- Closes the top of a servo, holds the upper ends of its shafts and bolts it into a vehicle.
- Datum: centre of the 65 × 30 body, z from its underside, shafts at y 0. Millimetres.
- Deck below: seam z 37, spigot 2 high, set in 1.25, with a 0.8 silicone seal round its foot.
- Bay: four rubber bushes, neck 5.4, on 74.5 × 17.5; face z 37; 6.9 N·m twist.
- Bronze bushes 7.06 × 4.8, undersides z 45.9: x 1.5 (450 N), x −12.3 (150 N).
- x 17.5: bearing 16 × 4 from z 46.2, 710 N; above it shaft 7.99 with O-ring 8 × 1.5.
- Screws: M2 × 18 down at (8.7, ±12.2), tips z 32.6, O-ring 2 × 0.6 under each head; 2.5 × 42 up at (±28.6, ±11.1), tips z 45.
- Gears turn below z 45.8, the arm above z 53. Label 15.6 × 19.8 on top.
- Mud, splashes, 40 °C; 30,000 a year; moulds open in one line.

The shafts push sideways on their seats with up to 710 N, and the seats must line up with the deck's. I mould the cover in PA6-GF30 and then cut the seats and the lap for the deck's spigot in one set-up.

Walls are 1.8 mm and the roof 1.6 mm. Webs 1.6 mm thick brace the seats from above; two run side by side between x 1.5 and 17.5, where the loads are highest.

The bush pockets are blind, so mud has no way in. A 10.6 mm gland squeezes the shaft's O-ring by 13 %.

The lugs are 3.5 mm thick, each with a rib. The twist puts only about 45 N on each screw (6,900 / 4 / 38.3). Their holes are open to the ends by 3.6 mm slots, through which the rubber bushes are squeezed in.

The M2 heads are sunk, with a recess for a small O-ring under each. The 2.5 mm screws cut their own thread in 2.1 mm pilots.

CAD program (FreeCAD, mm):

```python
"""Top cover, finished. With stock above 0 it is as it leaves the mould: seats and lap are still to be cut."""

import FreeCAD as App
import Part
from FreeCAD import Vector
from math import atan2, degrees, radians, tan

LENGTH, WIDTH, CORNER_R = 65, 30, 1
Z_COVER = 37
Z_TOP = 52.5
DRAFT, EDGE_R, ROOT_R = 0.7, 0.3, 0.5
WALL, ROOF = 1.8, 1.6
SPIGOT = 1.25
SPIGOT_H = 2
SPIGOT_R = 2
LAP_PLAY = 0.05
SEAM_GAP = 0.6
SEAM_DEPTH = 1
LEAD_IN = 0.2
CORNERS = [(x, y) for x in (-28.6, 28.6) for y in (-11.1, 11.1)]  # case screws
CORNER_BOSS = 5.4
Z_SHOULDER = (45.5, 47.5)  # motor end, cable end
CROWN_FOOT, CROWN_FLAT, CROWN_W, CROWN_LEAN, CROWN_R = 31.2, (-20.4, 24.3), 26.6, 8, 2.2
TOP_SCREW_X = 8.7
TOP_SCREWS = [(TOP_SCREW_X, y) for y in (-12.2, 12.2)]
Z_TOP_SCREW, TOP_HEAD_D, PILLAR_D = 50.6, 4.3, 4
EAR_SPAN, EAR_T, EAR_HOLE_D, EAR_SLOT = 80.5, 3.5, 5.4, 3.6
EAR_HOLES = (74.5, 17.5)  # the mounting pattern of a 1/5-scale servo bay
RIB_T, RIB_H, RIB_END = 1.6, 2.4, 38.5
WEB_T, WEB_PITCH, Z_WEB = 1.6, 4.8, 46.3  # webs brace the seats under the roof, and two tie those of the last mesh
RING_D, RING_H, SHAFT_HOLE_D = 13, 0.4, 8.3
LABEL_X, LABEL, LABEL_T, RECESS_PLAY = -5.2, (15.6, 19.8), 0.2, 0.2
TOP_SCREW_HOLE = 2.2  # clearance for M2, a machine screw, since one that forms its thread would split the deck where it is thin beside a gear
CASE_SCREW_PILOT = 2.1
TOP_SEAL_RECESS, TOP_SEAL_DEPTH = 3.45, 0.47  # an O-ring in a recess under a screw's head

STAGES = ((0.3, 12, 80), (0.4, 13, 56), (0.6, 10, 36), (0.8, 10, 30))  # module, teeth of the pinion and of the wheel
MESH = [m * (small + large) / 2 for m, small, large in STAGES]  # centre distances
OUTPUT_X = 17.5
CENTRE_X = OUTPUT_X - MESH[3]
MOTOR_X = CENTRE_X - MESH[0]
FACE = (1.5, 2, 3.3, 5.8)  # the wheels' widths
Z_WHEEL = (31.9, 33.9, 42.3, 36)  # and their undersides
FLOAT, GAP = 0.1, 0.4  # a gear has three times FLOAT of end play; room between moving faces
STUB_PROUD = 0.2  # the upper gear at x 1.5 bears on a hub that stands this much above its teeth, so that they pass clear under the bush at x -12.3
Z_GEAR_TOP = Z_WHEEL[2] + FACE[2] + STUB_PROUD
TIGHT = 0.04
BUSH_SEAT = 7
COVER_BUSH_L = 4.8
BUSH_BOSS = 10
BUSH_PROUD = 0.2
Z_HIGH_BUSH = Z_GEAR_TOP + FLOAT
HIGH_BEARING_D, HIGH_BEARING_W = 16, 4
Z_HIGH_BEARING = 46.2
Z_HIGH_SEAT = Z_HIGH_BEARING + HIGH_BEARING_W
GLAND_D = 10.6
Z_GLAND_TOP = 52
MOTOR_AXIS, CENTRE_AXIS, OUTPUT_AXIS = AXES = (MOTOR_X, 0), (CENTRE_X, 0), (OUTPUT_X, 0)


def profile(points):
    """A face in the XZ plane."""
    corners = [Vector(x, 0, z) for x, z in points]
    return Part.Face(Part.makePolygon(corners + corners[:1]))


def thicken(face, reach):
    """A profile drawn out by reach to either side of the XZ plane."""
    return face.translated(Vector(0, -reach, 0)).extrude(Vector(0, 2 * reach, 0))


def rounds(spots, d, z0, z1, draft=0):
    """Posts or holes, d across at z0, that narrow toward z1 by the draft."""
    r0, r1 = d / 2, d / 2 - abs(z1 - z0) * tan(radians(draft))
    axis = Vector(0, 0, 1)
    post = profile([(0, z0), (r0, z0), (r1, z1), (0, z1)]).revolve(Vector(0, 0, 0), axis, 360)
    # Each seam points away from the middle of the case, where a wall or a slot takes it
    return Part.makeCompound([
        post.rotated(Vector(0, 0, 0), axis, degrees(atan2(y, x))).translated(Vector(x, y, 0))
        for x, y in spots
    ])


def outline(dx, dy, r, z):
    """A rectangle with rounded corners, centred on the Z axis."""
    x, y = dx / 2 - r, dy / 2 - r
    centres = ((x, y), (-x, y), (-x, -y), (x, -y))
    arcs = [
        Part.makeCircle(r, Vector(cx, cy, z), Vector(0, 0, 1), 90 * i, 90 * (i + 1))
        for i, (cx, cy) in enumerate(centres)
    ]
    edges = []
    for arc, following in zip(arcs, arcs[1:] + arcs[:1]):
        edges += [arc, Part.makeLine(arc.lastVertex().Point, following.firstVertex().Point)]
    return Part.Wire(edges)


def slab(inset, z0, z1, r=CORNER_R, length=LENGTH, draft=DRAFT):
    """The case's outline, less inset, drafted from z0 to z1."""
    dx, dy = length - 2 * inset, WIDTH - 2 * inset
    lean = (z1 - z0) * tan(radians(draft))
    return Part.makeLoft([outline(dx, dy, r, z0), outline(dx - 2 * lean, dy - 2 * lean, r - lean, z1)], True, True)


def bar(x, y, dx, dy, z0, z1, draft):
    """A bar centred on x, y, dx by dy at z0, that narrows toward z1 by the draft."""
    sections = []
    for z in (z0, z1):
        lean = (z - z0) * tan(radians(draft))
        a, b = dx / 2 - lean, dy / 2 - lean
        sections.append(Part.makePolygon([
            Vector(x + i * a, y + j * b, z) for i, j in ((-1, -1), (1, -1), (1, 1), (-1, 1), (-1, -1))
        ]))
    return Part.makeLoft(sections, True, True)


def rebate(play, z0, z1):
    """The room for a spigot, from the seam at z0, with the step for its seal and a lead-in."""
    inset, r = SPIGOT - SEAM_GAP, SPIGOT_R + SEAM_GAP
    return (
        slab(SPIGOT - play, z0, z1, SPIGOT_R, draft=0)
        .fuse(slab(inset, z0, z0 + SEAM_DEPTH, r, draft=0))
        .fuse(slab(inset - LEAD_IN, z0, z0 + LEAD_IN, r + LEAD_IN, draft=45))
        .removeSplitter()
    )


def roof(inset):
    """All that lies under the cover's two sloping shoulders."""
    section = profile([
        (-LENGTH / 2, 0),
        (LENGTH / 2, 0),
        (LENGTH / 2, Z_SHOULDER[1] - inset),
        (TOP_SCREW_X, Z_TOP - inset),
        (-LENGTH / 2, Z_SHOULDER[0] - inset),
    ])
    return thicken(section, WIDTH)


def crown(inset):
    """The flat-topped crown with a ramp at each end; with an inset, the room under it."""
    depth = Z_TOP - Z_COVER
    feet = [x + (side * CROWN_FOOT - x) * depth / (Z_TOP - z) for x, side, z in zip(CROWN_FLAT, (-1, 1), Z_SHOULDER)]
    section = profile([(feet[0], Z_COVER), (feet[1], Z_COVER), (CROWN_FLAT[1], Z_TOP), (CROWN_FLAT[0], Z_TOP)])
    if inset:
        section = section.makeOffset2D(-inset)
    top = CROWN_W / 2 - inset
    foot = top + depth * tan(radians(CROWN_LEAN))
    sides = Part.Face(Part.makePolygon([
        Vector(-LENGTH, y, z)
        for y, z in ((-foot, Z_COVER), (foot, Z_COVER), (top, Z_TOP), (-top, Z_TOP), (-foot, Z_COVER))
    ])).extrude(Vector(2 * LENGTH, 0, 0))
    body = thicken(section, WIDTH).common(sides)
    ramp = min(body.Faces, key=lambda face: face.CenterOfMass.x)
    body = body.makeFillet(CROWN_R - inset, [edge for edge in ramp.Edges if edge.BoundBox.ZLength > 1])
    flat = max(body.Faces, key=lambda face: face.CenterOfMass.z)
    return body.makeFillet(ROOT_R, flat.Edges)


stock = 0

z_lap, z_ear = Z_COVER + SPIGOT_H, Z_COVER + EAR_T
room = (
    slab(WALL, Z_COVER, Z_TOP)
    .common(roof(WALL).fuse(crown(ROOF)))
    .cut(rounds(CORNERS, CORNER_BOSS, z_lap, Z_TOP, -DRAFT))
    .cut(rounds(TOP_SCREWS, PILLAR_D, z_lap, Z_TOP, -DRAFT))
    .cut(rounds(TOP_SCREWS, TOP_HEAD_D + WALL, Z_TOP_SCREW - ROOF, Z_TOP, -DRAFT))
    .cut(rounds([MOTOR_AXIS, CENTRE_AXIS], BUSH_BOSS, Z_HIGH_BUSH + BUSH_PROUD, Z_TOP, -DRAFT))
    .cut(rounds([OUTPUT_AXIS], HIGH_BEARING_D + 2 * ROOF, Z_HIGH_BEARING, Z_TOP, -DRAFT))
)
webs = [(x, y, WEB_T, WIDTH) for x, y in AXES]
for x0, x1, y in ((MOTOR_X, CENTRE_X, 0), (CENTRE_X, OUTPUT_X, -WEB_PITCH / 2), (CENTRE_X, OUTPUT_X, WEB_PITCH / 2)):
    webs.append(((x0 + x1) / 2, y, x1 - x0, WEB_T))
for x, y, dx, dy in webs:
    room = room.cut(bar(x, y, dx, dy, Z_WEB, Z_TOP, -0.5))
room = room.fuse(
    slab(SPIGOT - LAP_PLAY + stock, Z_COVER, z_lap, SPIGOT_R, draft=0) if stock else rebate(LAP_PLAY, Z_COVER, z_lap)
).removeSplitter()

cover = slab(0, Z_COVER, Z_TOP + 1).common(roof(0))
cover = cover.makeFillet(EDGE_R, [edge for edge in cover.Edges if edge.BoundBox.ZMin > z_ear])
cover = cover.fuse(crown(0).common(slab(EDGE_R, Z_COVER, Z_TOP + 1))).removeSplitter()

# Ears, each with a rib and two open holes
rib = thicken(
    profile([(LENGTH / 2 - GAP, z_ear), (RIB_END, z_ear), (LENGTH / 2 - GAP, z_ear + RIB_H)]),
    RIB_T / 2,
)
cover = (
    cover
    .fuse(slab(0, Z_COVER, z_ear, length=EAR_SPAN))
    .fuse(rib)
    .fuse(rib.mirror(Vector(0, 0, 0), Vector(1, 0, 0)))
    .removeSplitter()
)
for side in (-1, 1):
    holes = [(side * EAR_HOLES[0] / 2, y * EAR_HOLES[1] / 2) for y in (-1, 1)]
    slots = Part.makeCompound([
        bar(x + side * EAR_HOLE_D / 2, y, EAR_HOLE_D, EAR_SLOT, Z_COVER, z_ear, -DRAFT) for x, y in holes
    ])
    cover = cover.cut(rounds(holes, EAR_HOLE_D, Z_COVER, z_ear, -DRAFT)).cut(slots)

label = (
    Part.Face(outline(LABEL[0] + 2 * RECESS_PLAY, LABEL[1] + 2 * RECESS_PLAY, CORNER_R + RECESS_PLAY, Z_TOP))
    .extrude(Vector(0, 0, -LABEL_T))
    .translated(Vector(LABEL_X, 0, 0))
)
cover = cover.fuse(rounds([OUTPUT_AXIS], RING_D, Z_TOP, Z_TOP + RING_H)).cut(label).cut(room)

# Seats and screw holes
cover = (
    cover
    .cut(rounds([MOTOR_AXIS, CENTRE_AXIS], BUSH_SEAT - 2 * stock, Z_HIGH_BUSH, Z_HIGH_BUSH + COVER_BUSH_L - stock))
    .cut(rounds([OUTPUT_AXIS], HIGH_BEARING_D - TIGHT - 2 * stock, Z_HIGH_BEARING, Z_HIGH_SEAT - stock))
    .cut(rounds([OUTPUT_AXIS], HIGH_BEARING_D + 2 * LEAD_IN, Z_HIGH_BEARING, Z_HIGH_BEARING + GAP, 30))
    .cut(rounds([OUTPUT_AXIS], GLAND_D - 2 * stock, Z_HIGH_BEARING, Z_GLAND_TOP))
    .cut(rounds([OUTPUT_AXIS], SHAFT_HOLE_D, Z_GLAND_TOP, Z_TOP + RING_H))
    .cut(rounds(TOP_SCREWS, TOP_HEAD_D, Z_TOP_SCREW, Z_TOP))
    .cut(rounds(TOP_SCREWS, TOP_SEAL_RECESS, Z_TOP_SCREW - TOP_SEAL_DEPTH, Z_TOP_SCREW))
    .cut(rounds(TOP_SCREWS, TOP_SCREW_HOLE, Z_TOP_SCREW, z_lap, -0.5))
)
for pair, z in zip((CORNERS[:2], CORNERS[2:]), Z_SHOULDER):
    cover = cover.cut(rounds(pair, CASE_SCREW_PILOT, z_lap, z, 0.5))

result = cover.removeSplitter()
Part.show(result)
```
